Screwed into the side of a gripper's adapter, this body houses a relief valve that opens at 5.4 bar and spills up to 3.7 l/min of coolant sideways. Lengths count outward from its shoulder, which presses a 10 × 13 × 1 mm washer onto the adapter's flat; the G1/8 port there is threaded 7 mm deep. The poppet lifts by up to 1 mm, has a 90° cone and two flats 4.2 mm apart for the flow, must seal on a 4 mm circle at −4.5 mm and is 5.94 mm across up to −0.7 mm; behind that a 4.5 mm spring reaches to 6 mm, in the cup of an M8 × 1 adjuster that starts at 4 mm and whose 10 mm head must stop at 9 mm. There are 400 to make a year, and customers fit them with a spanner.

The seat, the poppet's guide and the adjuster's thread must share one axis, or the cone leaks. I therefore turn all three from one end in one chucking. Brass hexagon bar, 13 mm across flats, resists coolant and gives the spanner its grip without milling.

A 6 mm bore guides the poppet with 0.06 mm of play and ends at −4.5 mm. From there a 4 mm hole runs on to the port, and its sharp edge is the seat.

The threaded end is 6.5 mm long and goes 5.5 mm into the port past the washer. It is relieved behind the shoulder, so the washer seats flat. The outer face lies at 9 mm, where the adjuster's head stops.

The spill leaves through one flat by a 3.5 mm hole at 2.5 mm, between the lifted poppet and most of the adjuster. At 62 cm³/s the coolant passes it at 6.4 m/s.

CAD program (CadQuery, mm):

```python
"""Valve body."""

from math import cos, radians, sin, tan
import cadquery as cq


def polar(r, angle):
    return r * cos(radians(angle)), r * sin(radians(angle))


EDGE, THREAD_LEAD = 0.3, 0.7
G18 = 9.728
VALVE_AF = 13
VALVE_HEX_L = 6
VALVE_L = 9
VALVE_NECK_D, VALVE_NECK_L, VALVE_COLLAR_D = 11.4, 0.9, 12.4
VALVE_THREAD_L, VALVE_RELIEF_D, VALVE_RELIEF_L = 6.5, 8.4, 1.6
SEAT_D, SEAT_Z, VALVE_BORE = 4, -4.5, 6
SPILL_D, SPILL_DEPTH, SPILL_Z, SPILL_ANGLE = 3.5, 4.5, 2.5, -30
# A thread is plain, at its major diameter
ADJUSTER_D, ADJUSTER_DEPTH = 7, 7.6
ADJUSTER_TAP, ADJUSTER_TAP_DEPTH, ADJUSTER_MOUTH = 8, 6, 8.4


def radial(r, angle, z):
    """The plane that looks outward from the valve body's axis."""
    return cq.Plane(origin=(*polar(r, angle), z), xDir=(*polar(1, angle + 90), 0), normal=(*polar(1, angle), 0))


def valve_profiles():
    """The outer end and the threaded end, each from its face to the hexagon's corners."""
    flat, corner, collar = VALVE_AF / 2 - 0.1, VALVE_AF / 2 + 1.2, VALVE_COLLAR_D / 2
    neck, relief = VALVE_NECK_D / 2, VALVE_RELIEF_D / 2
    bevel = (corner - flat) * tan(radians(30))
    outer = [
        (collar - EDGE, VALVE_L),
        (collar, VALVE_L - EDGE),
        (collar, VALVE_HEX_L + VALVE_NECK_L),
        (neck, VALVE_HEX_L + VALVE_NECK_L),
        (neck, VALVE_HEX_L),
        (flat, VALVE_HEX_L),
        (corner, VALVE_HEX_L - bevel),
    ]
    threaded = [
        (G18 / 2 - THREAD_LEAD, -VALVE_THREAD_L),
        (G18 / 2, THREAD_LEAD - VALVE_THREAD_L),
        (G18 / 2, -VALVE_RELIEF_L),
        (relief, -VALVE_RELIEF_L),
        (relief, 0),
        (flat, 0),
        (corner, bevel),
    ]
    return outer, threaded


outer, threaded = valve_profiles()
hexagon = cq.Workplane("XY").polygon(6, VALVE_AF / cos(radians(30))).extrude(VALVE_L, both=True)
valve = (
    cq.Workplane("XZ")
    .polyline([(0, -VALVE_THREAD_L), *threaded, *outer[::-1], (0, VALVE_L)])
    .close()
    .revolve(360, (0, 0, 0), (0, 1, 0))
    .intersect(hexagon)
)
valve = (
    valve.faces(">Z").workplane().hole(SEAT_D)
    .faces(">Z").workplane().hole(VALVE_BORE, VALVE_L - SEAT_Z)
    .faces(">Z").workplane().hole(ADJUSTER_D, ADJUSTER_DEPTH)
    .faces(">Z").workplane().cskHole(ADJUSTER_TAP, ADJUSTER_MOUTH, 90, ADJUSTER_TAP_DEPTH)
)

# The spill leaves through one flat, without crossing the spring's coils
flat = radial(VALVE_AF / 2, SPILL_ANGLE, SPILL_Z)
valve = valve.cut(cq.Workplane(flat).circle(SPILL_D / 2).extrude(-SPILL_DEPTH))

result = valve
```
